On our bench router, two clamps hold the router motor in front of the vertical slide. We need the part between them. Heights are measured down from the slide block's top face, widths from its centre line.

The slide block is 120 mm wide and 72 mm high, with M5 threads 24 and 54 mm either side, at 8 and 48 mm down. The clamps are 8 mm thick, centred at 60 and 114 mm down. Each has M4 threads in its rear edge at the centre and 45 mm either side, so its screws must come from behind. The upper clamp's screws therefore lie where the block covers this part. Below the block, this part's rear face passes the lead screw's fixed bearing housing with 0.5 mm to spare, and the fixed bottom plate under it with 1 mm. The cutter's collet is 203 mm down and sees 60 N in any horizontal direction. The router must stay upright, as any tilt shows in the cut. 200 a year.

The upper clamp's screw heads end up between this part and the slide block, and the lower clamp's pass the bearing housing and the bottom plate, so all six must sink fully into its rear face. That settles the thickness: 10 mm takes 4.5 mm counterbores for the M4 heads and leaves 5.5 mm of metal under them.

It is a flat plate of 6061-T6, milled to 120 x 128 mm. It is as wide as the block and ends 14 mm below the lower clamp's centre. Eight M5 screws from the front, with heads sunk 5 mm, hold it to the block.

Below the block the plate stands free. There 60 N at the collet bends it with 60 x 131 = 7,900 N mm, or about 4 MPa. Over the 42 mm from the block to the lower clamp, the plate alone would tilt by about 0.0004 rad, which moves the collet by 0.04 mm. The router's barrel ties the two clamps together and stiffens it further.

Eight spare M5 threads are spread over the plate. Screws in them must not come through its rear face. The counterbores are on both faces, so it is turned over once on the mill.

CAD program (build123d, mm):

```python
"""Slide plate. Lies on its rear face; y is the height above the bench, with the slide block's top face at y = 278."""

from build123d import *

X, Y, Z = Vector(1, 0, 0), Vector(0, 1, 0), Vector(0, 0, 1)
CLEARANCE = {3: 3.4, 4: 4.5, 5: 5.5}
COUNTERBORE = {4: 8, 5: 10}
CAP_SINK = 4.5  # counterbore of an M4 cap screw
PLATE_CORNER = 2
SLIDE_WIDTH, SLIDE_LOW, SLIDE_TOP, SLIDE_T = 120, 150, 278, 10
SLIDE_SINK, SLIDE_BORE = 5, 9.5
SLIDE_SCREW_HOLES = [(s * x, z) for s in (-1, 1) for x in (24, 54) for z in (230, 270)]
SLIDE_SPARE_HOLES = [(s * x, z) for s in (-1, 1) for x, z in ((36, 256), (44, 199), (44, 178), (27, 176))]
RING_T = 8
RING_Z = (160, 214)
RING_REAR_X = (-45, 0, 45)
SLIDE_RING_HOLES = [(x, z + RING_T / 2) for x in RING_REAR_X for z in RING_Z]
DOWN = (Align.CENTER, Align.CENTER, Align.MAX)


def face(origin, z_dir, x_dir=None):
    """A place whose z points along z_dir."""
    return Location(Plane(origin=origin, z_dir=z_dir, x_dir=x_dir or (Y if abs(Vector(z_dir).X) > 0.5 else X)))


def on(points, z):
    return [(x, y, z) for x, y in points]


def drilled(places, d, depth):
    with Locations(*places):
        Cylinder(d / 2, depth, align=DOWN, mode=Mode.SUBTRACT)


def counterbored(places, size, depth, sink, across=None):
    drilled(places, CLEARANCE[size], depth)
    drilled(places, across or COUNTERBORE[size], sink)


def outline(corners):
    """A face through corners (x, y) or (x, y, radius)."""
    with BuildSketch() as sketch:
        Polygon(*[c[:2] for c in corners], align=None)
        for x, y, radius in (c for c in corners if len(c) > 2):
            fillet(sketch.vertices().sort_by_distance((x, y, 0))[0], radius)
    return sketch.sketch


def oblong(x0, x1, y0, y1, radius=PLATE_CORNER):
    return [(x, y, radius) if radius else (x, y) for x, y in ((x0, y0), (x1, y0), (x1, y1), (x0, y1))]


with BuildPart() as plate:
    extrude(outline(oblong(-SLIDE_WIDTH / 2, SLIDE_WIDTH / 2, SLIDE_LOW, SLIDE_TOP, 0)), SLIDE_T)
    counterbored(on(SLIDE_SCREW_HOLES, SLIDE_T), 5, SLIDE_T, SLIDE_SINK, SLIDE_BORE)
    counterbored([face(p, -Z) for p in on(SLIDE_RING_HOLES, 0)], 4, SLIDE_T, CAP_SINK)
    drilled(on(SLIDE_SPARE_HOLES, SLIDE_T), 5, SLIDE_T)

result = plate.part
```
